- Sits on each end of a fixed wheel axle in a crawler's track frame. It passes the nut's clamp force from frame to axle and keeps mud out of the hub.
- Distances run outward from the wheel's mid-plane.
- Axle: 20 mm journal, its end chamfered 0.3 mm, with a shoulder at 26.3 mm, then a 16 mm shank. Frame plate at 40 mm. An M16 nut outside it is tightened to 50 N m.
- Bearing 6204: it ends at 26 mm. The inner ring's face is 28.6 mm across and needs an end stop. Seal and outer ring must not be touched.
- Turning hub: 47 mm bore, out to 32 mm. A retaining ring reaches 27.8 mm, with lugs in to 18.3 mm radius.
- On some axles a 5 mm fork plate with a 29 mm slot, 34 to 39 mm out, pushes sideways on this part with 1.5 kN.
- 12,000 a year.

The nut's 50 N m gives about 50 / (0.2 × 0.016) = 16 kN. It passes through a narrow ring at the axle's shoulder, about 89 mm² after the chamfer, which makes 175 MPa. C45 takes that.

The body is 28 mm in diameter and 13.7 mm long, with a 16.2 mm bore. At 28 mm it overlaps the bearing's inner ring but stays off the seal, passes inside the retaining ring's lugs and fits the fork's slot. Starting at the axle's shoulder, it leaves the inner ring 0.3 mm of play.

A disc 46 mm in diameter and 2.5 mm thick stands 29 to 31.5 mm out. It clears the retaining ring by 1.2 mm, or 0.9 mm when the wheel has moved out through its play, and leaves a 0.5 mm gap in the hub's bore, with room for grease behind.

At 12,000 a year, body and disc are turned in one piece from bar. The zinc plating is for the mud.

The part in CadQuery (millimetres):

```python
"""Axle spacer. Between the axle's shoulder and the side plate. Its disc shuts the hub to a gap of 0.5, and the room behind it is packed with grease."""

import cadquery as cq

LEAD_IN = 0.5
HUB_SHOULDER = 12
WHEEL_BEARING = (20, 47, 14)  # 6204
AXLE_THREAD = 16
WHEEL_FLOAT = 0.3
SPACER_D, SHIELD_DISC_D, SHIELD_DISC = 28, 46, (29, 31.5)
BEAM_W = 80


def mouth(r, z, way):
    """The lead-in of a bore that runs this way from z."""
    return [(r + LEAD_IN, z), (r, z + way * LEAD_IN)]


AXLE_SHOULDER = HUB_SHOULDER + WHEEL_BEARING[2] + WHEEL_FLOAT
AXLE_SPACER = [((AXLE_THREAD + 0.2) / 2, AXLE_SHOULDER), (SPACER_D / 2, AXLE_SHOULDER), (SPACER_D / 2, SHIELD_DISC[0]), (SHIELD_DISC_D / 2, SHIELD_DISC[0]),
               (SHIELD_DISC_D / 2, SHIELD_DISC[1]), (SPACER_D / 2, SHIELD_DISC[1]), (SPACER_D / 2, BEAM_W / 2), *mouth((AXLE_THREAD + 0.2) / 2, BEAM_W / 2, -1)]

result = cq.Workplane("XZ").polyline(AXLE_SPACER).close().revolve(360, (0, 0), (0, 1))
```
